Each time the user pushes a mop robot's water tank home, an air nozzle on the robot has to connect to it without leaking, and let go again when the tank is pulled out. Distances are from the outer face of the tank's wall, which is 1.8 mm thick and has a 7 mm hole. The nozzle is centred on the hole, 4 mm in diameter with a tapered tip, and reaches 2.2 mm in. A chassis wall stands 1.4 mm in front of the tank. Inside the tank the part must also hold a small one-way valve with a 2.4 mm body and a flange 3.6 mm across and 0.6 mm thick. The pressure is a few kilopascals, with tap water and floor cleaner on one side. 100,000 are required yearly.

Three things have to seal here: the wall, the nozzle and the valve. One soft piece of pressed silicone does all three and withstands water and cleaner.

A flange 10 mm across and 1 mm thick fits in the gap in front of the tank. Behind it the neck measures 7.4 mm in the 7 mm hole, so it is always squeezed. A barb of 8.1 mm behind the wall keeps it from being pulled out with the nozzle. Its tip tapers to 6.4 mm, so it can be pushed in from outside.

The mouth is 4 mm wide and narrows to a 3.3 mm bore, which stretches round the nozzle. The nozzle ends before the valve's seat at 3.1 mm. There the bore steps down to 2.3 mm and grips the valve's body, while the step stops its flange. Silicone is soft enough for the barb to peel out of the mould without a slide.

The part in FreeCAD (millimetres):

```python
"""Port seal. z = 0 is the tank's wall, and z points into the tank; its tip holds the valve."""

import FreeCAD as App
import Part
from FreeCAD import Vector

COVER_WALL = 1.8
PORT_D = 7
VALVE_SEAT = 3.1


def outline(*corners):
    """A polygon in (radius, z)."""
    points = [Vector(x, 0, z) for x, z in corners]
    return Part.Face(Part.makePolygon(points + points[:1]))


def turn(sketch):
    """Revolves a sketch in (radius, z) about an upright axis."""
    return sketch.revolve(Vector(0, 0, 0), Vector(0, 0, 1), 360)


r = PORT_D / 2
seal = turn(outline((2, -1), (r + 1.5, -1), (r + 1.5, 0), (r + 0.2, 0), (r + 0.2, COVER_WALL + 0.1), (r + 0.55, COVER_WALL + 0.1), (r - 0.3, 4), (1.15, 4), (1.15, VALVE_SEAT), (1.65, VALVE_SEAT), (1.65, -0.3)))

result = seal
Part.show(result)
```
